- Fixed outer gear of a planetary stage, and also the gearbox's body.
- Datum: the front flange's face. The rear cover's face lies 83 behind it.
- Spigots of 141.9 enter from both ends, 6 deep in front and 4 behind. The flange is 190 square, and the cover 180 in diameter.
- Eight M8 screws run from cover to flange on a 160 circle, the first 22.5° from horizontal. An 8 mm dowel stands 10 proud of the flange at the bottom of that circle.
- Three planets: 48 teeth, module 1.25, 20°, shift -0.4, on a 37.5 radius, between 55 and 77. The sun has 12 teeth.
- Tooth load: 2.2 kN at each planet.
- Flowing grease inside, filled from one side and drained below through M10 x 1 plugs.
- Yearly need: 30.

Sun and planets fix the count: 12 + 2 x 48 = 108 teeth. Cutting them straight into the body saves a separate ring and its fixing.

It is turned from hollow 42CrMo4 bar, over 180 outside and under 132 inside, as the teeth's tips lie at 132.25 diameter. Beside the teeth it is bored to 142. The teeth stand on a band 24 wide, from 54 to 78, so they overlap the planets' room by 1 mm at each end. Their roots lie at 137 diameter, inside the 142 bore, so a broach passes right through.

With a form factor of 0.5 the root sees 2,200 / (21.8 x 1.25 x 0.5) = 160 MPa, which this steel takes without case-hardening. The wall holds the eight 9 mm screw holes, with 4.5 mm left toward the bore. Two threaded grease ports, 28 from the datum, lie midway between screws. Nickel, 10 µm thick, protects the outside.

The model, in CadQuery:

```python
"""Ring gear."""

import math
import cadquery as cq

CLEARANCE = {3: 3.4, 4: 4.5, 5: 5.5, 6: 6.6, 8: 9, 10: 11, 12: 13.5, 16: 18, 20: 22}
POINT = 140  # drill point
LEAD_IN = 0.5
DOWEL_D, DOWEL_L, DOWEL_ROOM = 8, 20, 2
SHIM = (20, 28, 1)  # DIN 988
HOUSING_W = 80
ADAPTER_L = 78
SPACER_L = 42
FLANGE_L = 45
RING_L = 83
ADAPTER_X = HOUSING_W / 2
SPACER_X = ADAPTER_X + ADAPTER_L
FLANGE_X = SPACER_X + SPACER_L
RING_X = FLANGE_X + FLANGE_L
COUPLING_X = 52
HUB_L = 41
JAW_GAP = 22
COUPLING_END = COUPLING_X + 2 * HUB_L + JAW_GAP
MODULE = 1.25
SUN_TEETH = 12
PLANET_TEETH = 48
SHIFT = 0.4
BACKLASH = 0.08
RING_TEETH = SUN_TEETH + 2 * PLANET_TEETH
RING_FORM = dict(module=MODULE, teeth=RING_TEETH, shift=-SHIFT, backlash=-BACKLASH, pressure_angle=20)
RING_TIP_D, RING_ROOT_D = MODULE * (RING_TEETH - 1.4 - 2 * SHIFT), MODULE * (RING_TEETH + 2.5 - 2 * SHIFT)  # short tips clear the planets' root fillets
GEARBOX_D = 180
GEARBOX_BORE = 142
BOSS_END = 80
TIE_CIRCLE = 160
DOWEL_AT = (0, -TIE_CIRCLE / 2)
GREASE_PLUG_D = 10
GREASE_PLUG_PITCH = 1
GREASE_Z, GREASE_THREAD, GREASE_WAYS = 28, 11, ((1, 0, 0), (0, -1, 0))  # filled with flowing gear grease, NLGI 00, up to the plug at the side, on +x; drained below, on -y
CARRIER_X = COUPLING_END - HUB_L
CARRIER_T = 17
CARRIER_SHOULDER = 2
CARRIER_JOURNAL = FLANGE_X + BOSS_END - CARRIER_X
CARRIER_L = CARRIER_JOURNAL + CARRIER_SHOULDER + CARRIER_T
FACE_W = 22
GEAR_X = CARRIER_X + CARRIER_L + SHIM[2]
RING_FACE = (GEAR_X - RING_X - 1, GEAR_X - RING_X + FACE_W + 1)


def half_tooth(form, r):
    """Half the angle that an involute tooth takes at the radius r."""
    m, z, a = form["module"], form["teeth"], math.radians(form["pressure_angle"])
    b = math.acos(min(1, m * z / 2 * math.cos(a) / r))
    return (math.pi / 2 + 2 * form["shift"] * math.tan(a) - form["backlash"] / m) / z + math.tan(a) - a - math.tan(b) + b


def tooth_gaps(form, low, high, z, width):
    """All gaps of an inner ring, with a tooth on +x."""
    teeth = form["teeth"]
    middle = (low + high) / 2

    def flank(r, side):
        a = side * half_tooth(form, r)
        return r * math.cos(a), r * math.sin(a)

    gap = (
        cq.Workplane("XY", origin=(0, 0, z))
        .moveTo(*flank(low, -1))
        .threePointArc(flank(middle, -1), flank(high, -1))
        .threePointArc((high, 0), flank(high, 1))
        .threePointArc(flank(middle, 1), flank(low, 1))
        .threePointArc((low, 0), flank(low, -1))
        .close()
        .extrude(width)
        .val()
    )
    return cq.Workplane("XY").polarArray(0, 180 / teeth, 360, teeth).eachpoint(lambda loc: gap.moved(loc))


ring = (
    cq.Workplane("XY")
    .circle(GEARBOX_D / 2)
    .circle(RING_TIP_D / 2)
    .extrude(RING_L)
    .cut(cq.Workplane("XY").circle(GEARBOX_BORE / 2).extrude(RING_FACE[0]))
    .cut(cq.Workplane("XY", origin=(0, 0, RING_FACE[1])).circle(GEARBOX_BORE / 2).extrude(RING_L - RING_FACE[1]))
    .faces("<Z or >Z")
    .edges()
    .chamfer(LEAD_IN)
)
ring = ring.cut(tooth_gaps(RING_FORM, RING_TIP_D / 2 - 0.2, RING_ROOT_D / 2, RING_FACE[0], RING_FACE[1] - RING_FACE[0]))

tie_holes = cq.Workplane("XY").polarArray(TIE_CIRCLE / 2, 22.5, 360, 8).circle(CLEARANCE[8] / 2).extrude(RING_L)
ring = ring.cut(tie_holes)

# Blind hole that ends in the drill's point
depth = DOWEL_L / 2 + DOWEL_ROOM
tip = DOWEL_D / 2 / math.tan(math.radians(POINT / 2))
dowel_hole = (
    cq.Workplane("XZ", origin=(*DOWEL_AT, 0))
    .polyline([(0, 0), (DOWEL_D / 2, 0), (DOWEL_D / 2, depth), (0, depth + tip)])
    .close()
    .revolve(360, (0, 0, 0), (0, 1, 0))
)
ring = ring.cut(dowel_hole)

for way in GREASE_WAYS:
    port = cq.Plane((way[0] * GEARBOX_D / 2, way[1] * GEARBOX_D / 2, GREASE_Z), (0, 0, 1), way)
    ring = ring.cut(cq.Workplane(port).circle((GREASE_PLUG_D - GREASE_PLUG_PITCH) / 2).extrude(-GEARBOX_D / 2))
    ring = ring.cut(cq.Workplane(port).circle(GREASE_PLUG_D / 2).extrude(-GREASE_THREAD))

result = ring
```
